This part joins a gearmotor's shaft to a sprocket made of two toothed discs. All distances run outward from the gearbox face.

The shaft is 4 mm across and 15 mm long, with a 0.6 mm chamfer on its end and a flat that leaves 3.5 mm over its last 11 mm. The frame's wall ends at 2.5 mm. The discs are 2 mm thick and lie at 17 to 19 and 35 to 37 mm. Three standoffs tie them together; their M3 screw heads stand behind the inner disc, from 14 to 17 mm, and come within 5.4 mm of the axis. A cap 10 mm across and 2.5 mm thick lies on the outer disc, under the head of an M4 x 10 screw.

The stalled motor gives 0.4 N m, either way, and the track pulls with 20 N midway between the discs. The sprocket must end up in that place without measuring, and it must be impossible to build it with the two rows of teeth out of line. It has to come off with hex keys. Dry indoor use, 800 a year.

Two things must come out right by themselves: the sprocket's place along the shaft and the line of its teeth.

For the first, the bore has a flat floor 10.5 mm deep. The shaft stops on it, and the hub's inner end then stands 4.5 mm from the gearbox. For the second, the outer end is a 7.8 mm spigot with two flats, 6.4 mm across, for the outer disc, and the 9.9 mm body has one flat for the inner disc. The standoffs' holes meet only one way.

The spigot is 1.8 mm long, 0.2 less than the disc, so the screw in the M4 end hole, through its cap, clamps the disc and not the hub.

Two M3 set screws hold the shaft, one on its flat and one square to it. They sit in a collar 12 mm across, which ends at 13 mm, before the screw heads. I turn the hub from 303 stainless bar, which cuts cleanly and needs no coating, then mill the flats.

CAD program (OpenSCAD, mm):

```openscad
/*
Drive hub. z runs outward from its inner end, which stands 4.5 mm from the gearbox face.

TRACK_Y, BODY_HALF and WALL_IN are measured from the robot's centre plane.
*/

$fn = 96;
eps = 0.01;

TRACK_Y = 91.5;
SHEET = 2.5;
BODY_HALF = 67;
WALL_IN = BODY_HALF - SHEET;
SHAFT_D = 4;
SHAFT_L = 15;
SPROCKET_T = 2;
SPROCKET_STANDOFF_L = 16;
EDGE = 0.3;
SPROCKET_IN = SPROCKET_STANDOFF_L / 2;
HUB_D = 9.9;
HUB_FLAT = 4.2;
HUB_GAP = 2;  // from the side wall
HUB_L = TRACK_Y + SPROCKET_IN - BODY_HALF - HUB_GAP;
HUB_FLAT_L = SPROCKET_STANDOFF_L + SPROCKET_T + 0.5;
SPIGOT = [7.8, 6.4];  // diameter, across flats
SPIGOT_L = SPROCKET_T - 0.2;
SHAFT_SEAT = WALL_IN + SHAFT_L - BODY_HALF - HUB_GAP;  // the shaft's end stops on the bore's flat floor, which sets the sprocket's place along the shaft
// diameter and depth, finished and drilled
SHAFT_BORE = [SHAFT_D, SHAFT_SEAT - 0.5, 3.8, SHAFT_SEAT];
SCREW_BORE = [4, 10, 3.3, 12.5];
COLLAR_D = 12;
COLLAR_L = 8.5;  // takes the set screws flush
SET_SCREW_AT = 4.5;
SET_SCREWS = [90, 180];  // angle: on the flat and square to it

function drill_point(d) = d / 2 / tan(118 / 2);

module body() {
    rotate_extrude()
        polygon([
            [0, 0],
            [COLLAR_D / 2 - EDGE, 0],
            [COLLAR_D / 2, EDGE],
            [COLLAR_D / 2, COLLAR_L - EDGE],
            [COLLAR_D / 2 - EDGE, COLLAR_L],
            [HUB_D / 2, COLLAR_L],
            [HUB_D / 2, HUB_L - EDGE],
            [HUB_D / 2 - EDGE, HUB_L],
            [0, HUB_L]
        ]);
}

// Rooted 1 mm deep in the body
module spigot() {
    intersection() {
        translate([0, 0, HUB_L])
            rotate_extrude()
                polygon([
                    [0, -1],
                    [SPIGOT[0] / 2, -1],
                    [SPIGOT[0] / 2, SPIGOT_L - EDGE],
                    [SPIGOT[0] / 2 - EDGE, SPIGOT_L],
                    [0, SPIGOT_L]
                ]);
        translate([-HUB_D / 2, -SPIGOT[1] / 2, HUB_L - 2])
            cube([HUB_D, SPIGOT[1], SPIGOT_L + 3]);
    }
}

// A countersunk bore that runs up from z = 0; tip is the length of the drill's point
module bore(size, tip = 0) {
    r = size[0] / 2;
    drill_r = size[2] / 2;
    rotate_extrude()
        polygon([
            [0, -eps],
            [r + EDGE + eps, -eps],
            [r, EDGE],
            [r, size[1]],
            [drill_r, size[1]],
            [drill_r, size[3]],
            [0, size[3] + tip]
        ]);
}

difference() {
    // Two flats for the outer disc and one for the inner: the standoffs' holes meet only with the teeth in line
    union() {
        body();
        spigot();
    }
    translate([-HUB_FLAT - HUB_D, -HUB_D / 2, HUB_L - HUB_FLAT_L])
        cube([HUB_D, HUB_D, HUB_FLAT_L + eps]);

    // H7 bore for the motor's 4 mm D shaft at one end, M4 for the end screw at the other
    bore(SHAFT_BORE);
    translate([0, 0, HUB_L + SPIGOT_L])
        mirror([0, 0, 1])
            bore(SCREW_BORE, drill_point(SCREW_BORE[2]));

    // Two M3 for the set screws
    for (angle = SET_SCREWS)
        translate([0, 0, SET_SCREW_AT])
            rotate([0, 90, angle])
                cylinder(d = 3, h = COLLAR_D);
}
```
